Two 6001 ball bearings carry a drone motor's shaft, and their inner rings must be held 18 mm apart, face to face. The shaft is 12 mm with a 0.5 mm chamfer at its tip, and the inner rings are 17 mm outside. Around the gap is a fixed bore of 25 mm.

An end screw clamps rings and spacer together with up to 4 kN, and all of it turns at up to 3,700 rpm. The spacer goes in before the shaft, which is then pushed through blind. Make 400 a year.

The length is what matters: it sets the distance between the bearings, so both ends are faced on the lathe. The sleeve is 12.1 mm inside and 15 mm outside, which keeps it on the 17 mm inner rings and clear of the seals. The clamp load gives 4,000 N / 62 mm² = 65 MPa, well within 6061.

A bare sleeve could drop sideways in the 25 mm bore and block the shaft. A collar, 24 mm across and 2 mm wide at mid-length, limits that to 0.5 mm. The shaft's chamfered tip is 11 mm across, so it still finds the hole. Once the shaft has centred the sleeve, the collar runs free with 0.5 mm all round.

CAD program (CadQuery, mm):

```python
"""Bearing spacer."""

import cadquery as cq

BEARING_W = 8
BEARING_Z = (46, 72)

SPACER = (12.1, 15, BEARING_Z[1] - BEARING_Z[0] - BEARING_W)
SPACER_COLLAR = (24, 2)  # keeps the spacer near the middle of the fixed bore until the shaft is in

(bore, spacer_d, length), (d, width) = SPACER, SPACER_COLLAR
spacer = (
    cq.Workplane("XY")
    .circle(spacer_d / 2)
    .extrude(length)
    .union(
        cq.Workplane("XY", origin=(0, 0, (length - width) / 2))
        .circle(d / 2)
        .extrude(width)
    )
    .cut(cq.Workplane("XY").circle(bore / 2).extrude(length))
)

result = spacer
```
